The floating pen slide of a plotter needs a middle piece between its ball guide and its tool plate. From the guide block's centre, the block has M2 threads at (±6, ±6.5), 2.5 mm deep. The tool plate in front has M3 threads at (±14.5, 17.5) and (±12.5, -6.5), and its screws come from behind. It also has 4.5 mm holes in line with the M2 threads, which take the heads of the block's screws. Fixed walls lie at z = -20.5 below and z = 24 above, and this piece must meet them after moving 1.5 mm down and 3 mm up. A spring 5 mm in diameter and 14 mm long as fitted pushes down from the upper wall, on the centre line, and has to be kept in place. Behind it are the guide block, up to z = 15.4, and a rib under the upper wall, from z = 20.5 to 24, which ends 0.5 mm behind this piece. The lower wall may have to stop 50 N from a hand. Quantity: 400 a year.

The spring decides the thickness. At 6 mm, a 5 mm spring stands inside the plate, between the tool plate and the parts behind, and needs no cup of its own. It sits in a notch 6 mm wide, open at the top, with its floor at z = 10: 14 mm below the upper wall, as the spring asks.

The plate's own edges are the stops. They lie at z -19 and 21, which gives the 1.5 and 3 mm of float. The lower edge is straight for 36 mm, so a hand's 50 N is spread along the wall.

All holes are plain clearance holes, 2.4 mm for the block's screws and 3.4 mm for the tool plate's. That makes it a simple laser-cut piece of 5052 aluminium, with its holes drilled and its corners rounded to 2 mm, then anodised.

The part in OpenSCAD (millimetres):

```openscad
// Slider. Lies between the float block and the tool plate; the spring stands in its notch.
//
// Drawn lying on its back: the brief's z is y here, and z runs from the block (0) to the tool plate (6).

$fn = 96;
eps = 0.01;

CLEAR_M2 = 2.4;
CLEAR_M3 = 3.4;
SIDES = [-1, 1];
MGN7_GRID = [12, 13];
SLIDER_W = 40;
SLIDER_Z = [-19, 21];
SLIDER_T = 6;
SLIDER_R = 2;
FLOAT_RANGE = [-1.5, 3];
ROOM_Z = SLIDER_Z + FLOAT_RANGE;
SPRING_L = 14;
SPRING_NOTCH = 6;
SPRING_Z = ROOM_Z[1] - SPRING_L;
TOOL_SCREWS = [for (p = [[14.5, 17.5], [12.5, -6.5]], s = SIDES) [s * p[0], p[1]]];

// A flat rectangle, centred in x, between two heights.
module span(width, ends) {
    translate([-width / 2, ends[0]])
        square([width, ends[1] - ends[0]]);
}

linear_extrude(SLIDER_T)
    difference() {
        offset(r = SLIDER_R) offset(delta = -SLIDER_R)
            span(SLIDER_W, SLIDER_Z);

        span(SPRING_NOTCH, [SPRING_Z, SLIDER_Z[1] + eps]);

        for (p = TOOL_SCREWS)
            translate(p) circle(d = CLEAR_M3);

        // MGN7H block
        for (x = SIDES, y = SIDES)
            translate([x * MGN7_GRID[0] / 2, y * MGN7_GRID[1] / 2])
                circle(d = CLEAR_M2);
    }
```
